Behind the front shell of a robot's column, two loudspeakers and a camera need one common support, 50 times a year. Take the lower of two M4 fixing points on the frame's flat front face as datum; the other is 29 mm above it. The speakers, 40 mm square and 28 g each, are centred 38 mm to either side and 23 mm up, with the backs of their rims 36 mm ahead of the face, magnets 20 mm across reaching 15 mm back from there, and two screw holes each, seen from the front 16 mm right and 16 mm up from the centre, and 16 mm left and 16 mm down; the 14 g camera board is centred 28 mm below the datum with its back 25 mm ahead, holes likewise at 14 mm, and the shell's inside is 41.5 mm ahead.

Everything hangs at a different depth, so I use one flat plate with posts of different lengths. The plate is 3 mm thick with its front 19 mm ahead of the frame. The speaker magnets end 2 mm in front of it.

It is T-shaped: 120 mm wide behind the speakers, with a 40 mm stem down to the camera. Speaker posts are 7 mm thick and 17 mm long; camera posts are 5 mm thick and 6 mm long. All are cored for tapping screws. A 32 mm hole lies behind each speaker.

Two 13 mm tubes reach back to the frame. Their 8 mm bores sink the M4 heads to a 3 mm floor, so short screws serve and the heads stay clear of the parts in front.

The load is only 70 g. PA12 printed in powder carries it easily and gives posts on both sides of the plate in one piece.

The model, in build123d:

```python
"""Front carrier. Carries the speakers and the front camera behind the column's shell.

z is up and the front looks toward -y; the datum, the lower fixing point on the frame's face, lies at (0, -79, -5).
"""

from build123d import *

BOARD_CAM_HOLE = 14
CAM_POST = 6
GRILLE_Z = 18
FRONT_LENS_Z = -33
CORE = 60
CORE_Y = -45
CORE_Y0 = CORE_Y - CORE / 2
GUSSET_T = 4
CARRIER_SCREWS = [(0, -5), (0, 24)]
CARRIER_Y = -98
SPEAKER_X = 38
SPEAKER_Y = -115
SPEAKER_HOLE = 16
Y = Vector(0, 1, 0)
CLEARANCE = {2: 2.4, 2.2: 2.6, 2.5: 2.9, 2.9: 3.4, 3: 3.4, 4: 4.5, 5: 5.5}
LOW = (Align.CENTER, Align.CENTER, Align.MIN)


def at_y(y, spots):
    return [Vector(x, y, z) for x, z in spots]


def both(spots):
    """A pattern and its copy, half a turn round."""
    return [*spots, *((-u, -v) for u, v in spots)]


def rod(spots, way, d, length, mode=Mode.ADD):
    """Cylinders that start at the spots."""
    with Locations(*(Plane(spot, z_dir=way) for spot in spots)):
        Cylinder(d / 2, length, align=LOW, mode=mode)


def side(y):
    """A sketch plane (x, z) at y; it extrudes toward -y."""
    return Plane.XZ.offset(-y)


def outline(points, mode=Mode.ADD):
    """Sketches a polygon where its points lie."""
    area = sum(a[0] * b[1] - b[0] * a[1] for a, b in zip(points, [*points[1:], points[0]]))
    Polygon(*(points if area > 0 else points[::-1]), align=None, mode=mode)


CAM_SCREWS = both([(BOARD_CAM_HOLE, BOARD_CAM_HOLE)])
SPEAKER_SCREWS = both([(SPEAKER_HOLE, SPEAKER_HOLE)])

seat = CORE_Y0 - GUSSET_T
speakers = [(s * SPEAKER_X + u, GRILLE_Z + v) for s in (-1, 1) for u, v in SPEAKER_SCREWS]
camera = [(u, FRONT_LENS_Z + v) for u, v in CAM_SCREWS]
with BuildPart() as carrier:
    with BuildSketch(side(CARRIER_Y)) as plan:
        half = [(20, FRONT_LENS_Z - 18), (20, GRILLE_Z - 22), (SPEAKER_X + 22, GRILLE_Z - 22), (SPEAKER_X + 22, GRILLE_Z + 22)]
        outline(half + [(-x, z) for x, z in half[::-1]])
        fillet(plan.vertices(), 4)
        with Locations((-SPEAKER_X, GRILLE_Z), (SPEAKER_X, GRILLE_Z)):
            Circle(16, mode=Mode.SUBTRACT)
    extrude(amount=-3)
    rod(at_y(CARRIER_Y, CARRIER_SCREWS), Y, 13, seat - CARRIER_Y)
    rod(at_y(CARRIER_Y, CARRIER_SCREWS), Y, 8, seat - CARRIER_Y - 3, Mode.SUBTRACT)
    rod(at_y(seat, CARRIER_SCREWS), -Y, CLEARANCE[4], 3, Mode.SUBTRACT)
    for spots, d, length, core in ((speakers, 7, CARRIER_Y - SPEAKER_Y, 2.3), (camera, 5, CAM_POST, 1.7)):
        rod(at_y(CARRIER_Y, spots), -Y, d, length)
        rod(at_y(CARRIER_Y + 3, spots), -Y, core, length + 3, Mode.SUBTRACT)

result = carrier.part
```
